The moving column of a gantry's upright axis, 460 mm long, rises and falls past a fixed slide. Datum: middle of the face away from the slide; x right, y toward the slide, z from the lower end (mm).

- Guide rail 15 wide at x -19, foot at y 52; M3 every 40 from z 10
- Ball screw axis at (5, 27.5); its nut's carrier, 34 square, runs inside and leaves through a 9 mm neck at x 14
- A 14 mm cover band closes that way, held at both ends by M3 at x 2 and 26
- End caps: M5 at (±31, 10) and (±31, 36); 4 mm dowels at (8, 4.75) and (-25, 44)
- Size 5 slot nuts at x ±20 on the datum face and y 22 on both sides; slot-type switches at y 45
- Grease access to the nut from the right: y 22, z 123
- Side load 310 N from the tool's payload, 509 below the slide's middle
- 400 a year

Nearly everything here runs the full length: the screw's chamber, the neck's way, nut and switch slots, and the channels for the cap screws. One extruded section in 6063-T6 gives them all. It weighs about 5 kg a metre, so a year takes some 0.9 t, enough for a die of our own.

The section is 72.6 x 52 mm. The chamber is 36 mm square, 1 mm clear of the carrier all round, and opens through a 10 mm slit that the band covers with 2 mm to spare on each side. Against the side load the section has about 1.1 million mm⁴, so the payload sways 310 x 509³ / (3 x 69,000 x 1.1 million) = 0.18 mm.

The rail's seat is milled between two ribs 1.5 mm high, 15.04 mm apart, to keep it straight. The ends are faced and reamed for the dowels, which line the screw's bearings up with the rail. The M5 grease thread stops 1.5 mm before the chamber, so a plug tightens clear of the nut.

The part in build123d (millimetres):

```python
"""Z profile."""

import math
from functools import cache
from build123d import *

PITCH = {2: 0.4, 2.5: 0.45, 3: 0.5, 4: 0.7, 5: 0.8, 6: 1, 8: 1.25}
CORE = {2: 1.6, 2.5: 2.05, 3: 2.5, 4: 3.3, 5: 4.2, 6: 5, 8: 6.8}
PILOT_PLAY = 0.04
SLOT_5 = [(2.65, 0), (2.65, 1.8), (5.75, 1.8), (5.75, 3.6), (3, 6.6)]  # takes size 5 slot nuts
SWITCH_SLOT = [(2.6, 0), (2.6, 1.5), (3.25, 1.5), (3.25, 5)]  # takes size 8 proximity switches
COLUMN_W = 72.6
COLUMN_D = 52
COLUMN_LOW = -78
COLUMN_L = 460
COLUMN_SLOT_X, SIDE_SLOT_Y, SIDE_SWITCH_Y = 20, 22, 45
COLUMN_PORTS = [(i * 31, y) for i in (-1, 1) for y in (10, 36)]
COLUMN_DOWELS = [(8, 4.75), (-25, 44)]  # they line the screw's bearings up with the rail
SCREW_X = 5
SCREW_Y = 27.5
SCREW_CHAMBER = 36
NECK_X = 14
NECK_W = 9
Z_RAIL_X = -19
Z_RAIL_W = 15
Z_RAIL_HOLES = [10 + 40 * k for k in range(12)]
Z_RAIL_RIB = 1.5
SLIDE_Z = 2
CARRIER_TOP = 39
NUT_FLANGE_T = 8
GREASE_Z = SLIDE_Z + CARRIER_TOP + NUT_FLANGE_T / 2  # with Z raised, the nut's nipple lies behind a plug in the right slot
GREASE_SEAT_X = SCREW_X + SCREW_CHAMBER / 2 + 1.5  # the plug's thread ends here, so that it draws up tight outside the nut's way
BAND_CLAMP_Z, BAND_CLAMP_X = (7, COLUMN_L - 7), 12
LEFT, RIGHT, FRONT, BACK, DOWN, UP = (-1, 0, 0), (1, 0, 0), (0, -1, 0), (0, 1, 0), (0, 0, -1), (0, 0, 1)
SIDES = (-1, 1)


def at(point, way):
    """The place of a screw, pin or hole that enters at point and runs along way."""
    return Location(Plane(point, x_dir=BACK if way[0] else RIGHT, z_dir=-Vector(way)))


def turned(*outline):
    """A solid of revolution about z, from (diameter, z) corners."""
    corners = [(d / 2, 0, z) for k, (d, z) in enumerate(outline) if (d, z) != outline[k - 1]]
    return Solid.revolve(Face(Wire.make_polygon(corners)), 360, Axis.Z)


def bore(*steps, lead=0, point=False):
    """The room of a stepped hole, from (diameter, depth) pairs."""
    outline, above = [(0, 0), (steps[0][0] + 2 * lead, 0)], lead
    for d, depth in steps:
        outline += [(d, -above), (d, -depth)]
        above = depth
    return turned(*outline, (0, -depth - point * d / 2 / math.tan(math.radians(59))))


def tapped(size, depth):
    return bore((size, depth), (CORE[size], depth + 3 * PITCH[size]), point=True)


def reamed(d, depth):
    return bore((d, depth), (round(d - 0.2, 1), depth + 0.5), lead=0.3, point=True)


def holes(room, way, points):
    with Locations(*[at(point, way) for point in points]):
        add(room, mode=Mode.SUBTRACT)


def tee_slot(shape, point, turn):
    """Cuts a slot into a sketch; unturned, it opens upward."""
    with Locations(Location((*point, 0), (0, 0, turn))):
        Polygon(*[(-w, -d) for w, d in shape], *[(w, -d) for w, d in shape[::-1]], align=None, mode=Mode.SUBTRACT)


def room(xs, ys, radius):
    with Locations((sum(xs) / 2, sum(ys) / 2)):
        RectangleRounded(abs(xs[1] - xs[0]), abs(ys[1] - ys[0]), radius, mode=Mode.SUBTRACT)


@cache
def make_z_profile():
    half, reach = COLUMN_W / 2, SCREW_CHAMBER / 2
    with BuildPart() as profile:
        with BuildSketch():
            with Locations((0, COLUMN_D / 2)):
                RectangleRounded(COLUMN_W, COLUMN_D, 1.5)
            room((SCREW_X - reach, SCREW_X + reach), (SCREW_Y - reach, SCREW_Y + reach), 2)
            with Locations((NECK_X, COLUMN_D)):
                Rectangle(NECK_W + 1, 20, mode=Mode.SUBTRACT)
            room((-25, -17), (12, 37), 2)
            with Locations(*[(Z_RAIL_X + side * ((Z_RAIL_W + PILOT_PLAY) / 2 + Z_RAIL_RIB), COLUMN_D) for side in SIDES]):  # shoulders of the rail
                Rectangle(2 * Z_RAIL_RIB, 2 * Z_RAIL_RIB)
            for side in SIDES:
                tee_slot(SLOT_5, (side * COLUMN_SLOT_X, 0), 180)
                tee_slot(SLOT_5, (side * half, SIDE_SLOT_Y), -90 * side)
                tee_slot(SWITCH_SLOT, (side * half, SIDE_SWITCH_Y), -90 * side)
            with Locations(*COLUMN_PORTS):
                Circle(CORE[5] / 2, mode=Mode.SUBTRACT)
        extrude(amount=COLUMN_L)
        holes(bore((5, 16)), UP, [(x, y, 0) for x, y in COLUMN_PORTS])
        holes(bore((5, 16)), DOWN, [(x, y, COLUMN_L) for x, y in COLUMN_PORTS])
        holes(reamed(4, 6.5), UP, [(x, y, 0) for x, y in COLUMN_DOWELS])
        holes(reamed(4, 6.5), DOWN, [(x, y, COLUMN_L) for x, y in COLUMN_DOWELS])
        holes(bore((5, half - GREASE_SEAT_X), (CORE[5], half - SCREW_X - reach)), LEFT, [(half, SIDE_SLOT_Y, GREASE_Z - COLUMN_LOW)])
        holes(tapped(3, 7.5), FRONT, [(Z_RAIL_X, COLUMN_D, z) for z in Z_RAIL_HOLES])
        holes(bore((3, COLUMN_D - SCREW_Y - reach)), FRONT, [(NECK_X - BAND_CLAMP_X, COLUMN_D, z) for z in BAND_CLAMP_Z])
        holes(tapped(3, 7), FRONT, [(NECK_X + BAND_CLAMP_X, COLUMN_D, z) for z in BAND_CLAMP_Z])
    return profile.part


result = make_z_profile()
```
